Ten petals of a toy flower turn on radial pegs, 36° apart. Your gear turns one petal, is driven by a crown wheel, and drives the gear on either side. Distances are along the petal's axis from the flower's centre.

- Peg: 5.05 mm journal, slightly thicker toward its shoulder at 13.8 mm. A sprung barb, 0.4 mm proud, has its ledge at 21.3.
- Crown: 50 teeth, from 14.2 to 18.4 mm.
- Neighbours: 16-tooth bevels, teeth from 19.2 to 22.5 mm, ratio 1:1. All pitch cones meet at the flower's centre.
- Petal arm: seats at 27.5 mm. Spigot 6.48 mm across and up to 4.7 long, with a 1.54 mm key reaching radius 4.4 and 1.8 mm deep. Opposite the key, a nub 2 mm wide reaches radius 3.4 from 23 to 24.3.
- One tooth is centred 10° anticlockwise of the key, seen from the petal's tip.

Speed 20 rpm, dry. A held petal loads the gear with 60 N mm. 250,000 a year.

Equal neighbours at 36° fix the form: 16 teeth on an 18° pitch cone. The teeth run from 14 to 22.5 mm, so one set meets the crown at its inner end and the neighbours at its outer end.

When the petal is held, 60 N mm at the gear's pitch radius of 5.3 mm, midway along the crown's teeth, is 11 N. Over 4.2 mm of tooth that gives about 14 MPa. ABS carries this, and at 20 rpm wear is slight.

The bore is 5.2 mm and ends in a step at 21.2 mm, behind which the peg's barb springs out. No retainer is needed, and pressing the barb from the open end frees the gear. Beyond the step a 6.4 mm seat in a 13 mm collar takes the arm's spigot. A keyway sets the petal's angle, and a side window opposite catches the nub.

It is drawn along its axis, with one side pin for the window.

CAD program (CadQuery, mm):

```python
"""Long bevel gear."""

import math
import cadquery as cq

DRAFT, LEAST_DRAFT, LAND = 1, 0.7, 2.8
PETALS = 10
BEVEL_TEETH = 16
CONE = 180 / PETALS
BEVEL_START = 14
SHORT_START = 19.2
BEVEL_TIP = 22.5
BEVEL_END = 24.6
COLLAR_R = 6.5
CUP_START = 27.5
JOURNAL_D, JOURNAL_END, SEAT_D, KEY_W, KEY_H = 5.2, 21.2, 6.4, 1.6, 2
NUB_W = 2
NUB_LOW = 23
NUB_HIGH = 24.3
ARM_FACING = 10


def sin(degrees):
    return math.sin(math.radians(degrees))


def cos(degrees):
    return math.cos(math.radians(degrees))


def tan(degrees):
    return math.tan(math.radians(degrees))


def polar(r, degrees):
    return r * cos(degrees), r * sin(degrees)


def turn(profile):
    """A solid of revolution about Z, from (radius, height) points."""
    return cq.Workplane("XZ").polyline(profile).close().revolve(360, (0, 0, 0), (0, 1, 0))


def flank(teeth, addendum, dedendum, thinning):
    """One involute flank from root to tip, as (radius, degrees from the tooth's middle), for module 1."""
    pitch, base = teeth / 2, teeth / 2 * cos(20)

    def involute(r):
        a = math.acos(base / r)
        return math.tan(a) - a

    half = (math.pi / 2 - thinning) / teeth + involute(pitch)
    root, tip = pitch - dedendum, pitch + addendum
    return [(root, math.degrees(half))] + [
        (r, math.degrees(half - involute(r))) for r in (base, (base + tip) / 2, tip)
    ]


def toothed(teeth, side, phase, z):
    """The outline of a wheel from one flank, at height z; phase 0 puts a tooth on X, 0.5 a gap."""
    step = 360 / teeth
    wheel = cq.Workplane("XY", origin=(0, 0, z))
    for k in range(teeth):
        middle = (k + phase) * step
        up, down = ([polar(r, middle + way * a) for r, a in side] for way in (-1, 1))
        wheel = wheel.lineTo(*up[0]) if k else wheel.moveTo(*up[0])
        wheel = (
            wheel.lineTo(*up[1])
            .threePointArc(up[2], up[3])
            .lineTo(*down[3])
            .threePointArc(down[2], down[1])
            .lineTo(*down[0])
        )
    return wheel.close().val()


def bevel(z, phase):
    """The section of a petal's bevel gear at height z; the pitch cones of all ten meet on the flower's axis."""
    virtual, reach = BEVEL_TEETH / cos(CONE), BEVEL_TEETH / 2 / sin(CONE)
    side = [
        (z * tan(CONE + math.degrees(math.atan((r - virtual / 2) / reach))), a / cos(CONE))
        for r, a in flank(virtual, 0.9, 1.25, 0.13)
    ]
    side[0] = side[0][0], side[0][1] + 0.5  # a wider root, for draft
    return toothed(BEVEL_TEETH, side, phase, z)


def nub_window(reach):
    """The window in the side of a bevel gear, which takes the nub."""
    width, height = NUB_W + 0.2, NUB_HIGH - 0.1 - NUB_LOW
    depth = reach - (SEAT_D / 2 - 0.4)
    spread = 2 * depth * tan(LEAST_DRAFT)
    return (
        cq.Workplane("YZ", origin=(-reach, 0, NUB_LOW + height / 2))
        .rect(width + spread, height + spread)
        .workplane(offset=depth)
        .rect(width, height)
        .loft(ruled=True)
    )


tip, seat, phase = BEVEL_TIP * tan(CONE + 2), SEAT_D / 2, ARM_FACING * BEVEL_TEETH / 360

teeth = cq.Solid.makeLoft([bevel(BEVEL_START, phase), bevel(BEVEL_END + 0.2, phase)], True)
blank = turn([
    (0, BEVEL_START),
    (tip + 1, BEVEL_START),
    (tip + 1, BEVEL_TIP - (BEVEL_END - BEVEL_TIP) / (tip - COLLAR_R)),
    (COLLAR_R, BEVEL_END),
    (0, BEVEL_END),
])
core = turn([(0, BEVEL_START), (3.7, BEVEL_START), (4.9, SHORT_START + 0.1), (0, SHORT_START + 0.1)])
collar = turn([
    (0, BEVEL_END),
    (COLLAR_R, BEVEL_END),
    (COLLAR_R - (CUP_START - BEVEL_END) * tan(DRAFT), CUP_START),
    (0, CUP_START),
])

journal = turn([
    (0, BEVEL_START),
    (JOURNAL_D / 2 + (JOURNAL_END - BEVEL_START) * tan(LEAST_DRAFT), BEVEL_START),
    (JOURNAL_D / 2, JOURNAL_END),
    (0, JOURNAL_END),
])
lead_in = turn([
    (0, BEVEL_START),
    (JOURNAL_D / 2 + 0.35, BEVEL_START),
    (JOURNAL_D / 2, BEVEL_START + 0.45),
    (0, BEVEL_START + 0.45),
])
socket = turn([
    (0, JOURNAL_END),
    (seat - 0.05, JOURNAL_END),
    (seat, CUP_START - LAND),
    (seat, CUP_START - 0.3),
    (seat + 0.3, CUP_START),
    (0, CUP_START),
])
keyway = cq.Workplane("XY", origin=(0, 0, CUP_START - KEY_H)).box(
    seat + 1.5, KEY_W, KEY_H, centered=(False, True, False)
)

result = (
    cq.Workplane(obj=teeth)
    .intersect(blank)
    .union(core)
    .union(collar)
    .cut(journal)
    .cut(lead_in)
    .cut(socket)
    .cut(keyway)
    .cut(nub_window(tip + 1))
)
```
